Every few years a technician changes the cells that keep a robot's encoders counting. They hang in a well in the top of its base, whose opening is 45 × 128 mm with a 65 × 150 mm gasket round it and four M4 threads on a concentric 47 × 138 mm rectangle. Design the closure, which also carries the contents: a battery pack of 34 × 52 mm, 18 mm high, with two M3 threads 36 mm apart along its length, and a 38 × 68 mm circuit board with four M3 holes on 30 × 60 mm. The board needs 8 mm of space behind it. Dust and spatter fall on top; 1,500 a year.

Pack and board hang from the lid, so both come up into the light when four screws are out. End to end they take 52 + 68 = 120 mm of the 128 mm opening. I leave 2 mm between them, 2 mm at the pack's end and 4 mm at the board's.

The lid is a flat laser-cut steel blank, 65 × 150 mm and 1.9 mm thick. That covers the gasket and leaves 6 to 9 mm outside the screw centres. Steel shrugs off spatter, and at this thickness it holds pressed-in standoffs, for which I cut four 4.2 mm holes. The standoffs start at the lid's top, so 8 mm ones would leave only 6.1 mm behind the board, 1.9 mm too little. Mine are 10 mm long, which leaves 8.1 mm. Two 3.4 mm holes take the pack's screws from above. No bend is needed, and the edges are tumbled before powder coating.

The part in CadQuery (millimetres):

```python
"""Battery lid, its underside on z = 0.

x and y run from the axis on which the robot turns on its base; the middle of the well's opening is at x = 237.5, y = 0.
"""

import cadquery as cq


def grid(us, vs):
    return [(u, v) for u in us for v in vs]


CLEAR = {3: 3.4, 4: 4.5, 5: 5.5, 6: 6.6, 8: 9, 10: 11, 12: 13.5}
THIN = 1.9
REAR_X = 272
LID_TAPS = grid((214, 261), (-69, 69))
BOARD_AT = (237, 26)
BOARD_HOLES = grid((-15, 15), (-30, 30))
STANDOFFS = [(BOARD_AT[0] + u, BOARD_AT[1] + v) for u, v in BOARD_HOLES]
BATTERY_AT = (237, -36)
BATTERY_TAPS = [(0, -18), (0, 18)]
BATTERY_SCREWS = [(BATTERY_AT[0] + u, BATTERY_AT[1] + v) for u, v in BATTERY_TAPS]

lid = (
    cq.Workplane("XY")
    .box(REAR_X - 2 - 205, 150, THIN, centered=(False, True, False))
    .translate((205, 0, 0))
    .edges("|Z")
    .fillet(7)
)
lid = lid.pushPoints(LID_TAPS).circle(CLEAR[4] / 2).cutThruAll()
lid = lid.pushPoints(BATTERY_SCREWS).circle(CLEAR[3] / 2).cutThruAll()
lid = lid.pushPoints(STANDOFFS).circle(4.2 / 2).cutThruAll()

result = lid
```
